- Floor, back and roof of an incubator chamber. Flat side walls are welded on at x = ±272 mm.
- Datum: x from the centreline, y from the cabinet's front face, z from the ground.
- Inside faces: floor z = 325, roof z = 1015, back y = 645. The front frame's rear face is at y = 1.5.
- Through the floor: three 54 mm bearing housings at (0, 188) and (±95.3, 353), rims at z = 339, in rubber seals for 62 mm holes; a 12.7 mm drain tube at (-190, 610), whose outlet coupling stays shut until a hose is plugged in.
- Through the roof: a 63.5 mm port tube at (226, 520), a lamp at (-208, 400), an outlet of 32 × 25 mm at (200, 300).
- Through the back: 20 mm grommets at (x, z) = (-200, 660), (0, 790), (210, 480); 10 mm refrigerant tubes at x = 65 and 100, z = 450.
- Tapping screws 4.2 mm, in 3.2 mm holes: air duct at (x, z) = (±110, 690), evaporator at (±80, 405) and (±80, 595), front frame at (0, 1028); lamp at (x, y) = (-208, 351) and (-208, 449).
- Before the back: a baffle, screwed on at y = 575. Behind it stand the air duct, x = ±136 and z = 380 to 1002, and a gutter welded to the back from x = -187 to 140, 4 to 15 mm above the floor.
- Two litres of spilt medium must stay inside. Any more must leave at the front before it reaches the housings' rims.
- 4 to 80 °C, condensate, wiped with 70% ethanol.
- 600 a year.

A spill sets the shape. Two litres over 0.544 × 0.642 m stand 5.7 mm deep, so the floor's front edge turns up into a 12 mm sill. Its top is at z = 337, 2 mm below the housings' rims, so with the door open an overfull floor runs out there and not into the bearings. With the door shut, its gasket may hold the liquid back, which is to be tested.

Sill, floor, back, roof and front lip are one strip of 1.21 mm stainless 304, about 2 m long, laser cut and bent. No seam crosses the floor, and the long welds run along the two sides. The steel stands condensate and ethanol without a coating.

The two rear bends have a 12 mm inside radius, so that with the baffle off a cloth reaches into them beside the duct and the gutter. Behind these, only gaps of 4 to 15 mm lead to the bends. At the top front a lip turns up behind the frame and takes a screw.

All openings are cut in the flat blank. The drain and port holes are only 0.2 mm larger than their tubes, which are welded in.

The model, in build123d:

```python
"""Liner."""

import math
from build123d import *

def facing(way, *points):
    """Places whose z axis points along way."""
    return [Location(Plane(point, z_dir=way)) for point in points]


FRONT = (0, -1, 0)
BACK = (0, 1, 0)
DOWN = (0, 0, -1)
BOTH = (-1, 1)
FRAME_T = 1.52
LINER_T = 1.21
PILOT = 3.2
PORT = (226, 520)
PORT_D = 63.5
CHAMBER = 272
FLOOR = 325
ROOF = 1015
REAR = 645
COVE = 12
LIP = 22
SILL = 12  # keeps a spill in the chamber
COIL_Z = 500
STUB_D = 10
LAMP, OUTLET, DRAIN = (-208, 400), (200, 300), (-190, 610)  # x and y of each
DRAIN_D = 12.7
LINES = {"suction": (100, 7.938), "liquid": (65, 6.35)}  # x and diameter
LINE_Z = (200, 450)
CENTRE_Y = 298
TRIANGLE = 110
SHAFT_ANGLES = (-90, 30, 150)
SHAFTS = [(TRIANGLE * math.cos(math.radians(a)), CENTRE_Y + TRIANGLE * math.sin(math.radians(a))) for a in SHAFT_ANGLES]
LIP_SCREWS = facing(FRONT, *[(x * (CHAMBER + 13), 0, z) for x in BOTH for z in (360, 670, 980)], (0, 0, ROOF + 13))
DUCT_SCREWS = facing(FRONT, *[(x * 110, REAR - LINER_T, 690) for x in BOTH])
COIL_SCREWS = facing(FRONT, *[(x * 80, REAR - LINER_T - 1, COIL_Z + z * 95) for x in BOTH for z in BOTH])
LAMP_SCREWS = facing(DOWN, *[(LAMP[0], LAMP[1] + s * 49, ROOF - 3) for s in BOTH])
LINER_GROMMETS = facing(FRONT, (-200, REAR, 660), (0, REAR, 790), (210, REAR, 480))  # heater, fans, probe and bulb
GROMMET_D = 20
SEAL_D = 62
STUBS = facing(BACK, *[(x, REAR, LINE_Z[1]) for x, _ in LINES.values()])


def folded(axis, start, end, points, t, r=None):
    """Bent sheet from start to end along the axis. The points give one face; the metal lies to their left, and r is the inside radius."""
    points = [Vector(p) for p in points]
    left = [Vector(a.Y - b.Y, b.X - a.X).normalized() for a, b in zip(points, points[1:])]
    other = [p + (m + n) * t / (1 + m.dot(n)) for p, m, n in zip(points, left[:1] + left, left + left[-1:])]
    with BuildPart() as strip:
        with BuildSketch({"X": Plane.YZ.offset(start), "Y": Plane.XZ.offset(-end), "Z": Plane.XY.offset(start)}[axis]) as section:
            Polygon(*points, *other[::-1], align=None)
            for k, radius in enumerate(r if isinstance(r, list) else [r or t] * (len(points) - 2), 1):
                outer, inner = (points[k], other[k]) if left[k - 1].cross(left[k]).Z > 0 else (other[k], points[k])
                fillet(section.vertices().sort_by_distance(outer)[0], radius + t)
                fillet(section.vertices().sort_by_distance(inner)[0], radius)
        extrude(amount=end - start)
    return strip.part


def holes(places, d, reach=10):
    """In the piece that is being built: a round hole at each place."""
    with Locations(*places):
        Cylinder(d / 2, 2 * reach, mode=Mode.SUBTRACT)


with BuildPart() as liner:
    lip = FRAME_T + LINER_T
    add(folded("X", -CHAMBER, CHAMBER, [(lip, ROOF + LIP), (lip, ROOF + LINER_T), (REAR + LINER_T, ROOF + LINER_T), (REAR + LINER_T, FLOOR - LINER_T), (FRAME_T, FLOOR - LINER_T), (FRAME_T, FLOOR + SILL)][::-1], LINER_T, [LINER_T, COVE, COVE, LINER_T]))
    holes([Pos(*shaft, FLOOR) for shaft in SHAFTS], SEAL_D)
    holes([Pos(*DRAIN, FLOOR)], DRAIN_D + 0.2)
    holes([Pos(*PORT, ROOF)], PORT_D + 0.2)
    holes([Pos(*LAMP, ROOF)] + LINER_GROMMETS, GROMMET_D)
    holes(STUBS, STUB_D + 0.2)
    with Locations((*OUTLET, ROOF)):
        Box(32.5, 25, 10, mode=Mode.SUBTRACT)  # IEC 60320 F outlet
    holes(LIP_SCREWS + DUCT_SCREWS + COIL_SCREWS + LAMP_SCREWS, PILOT)

result = liner.part
```
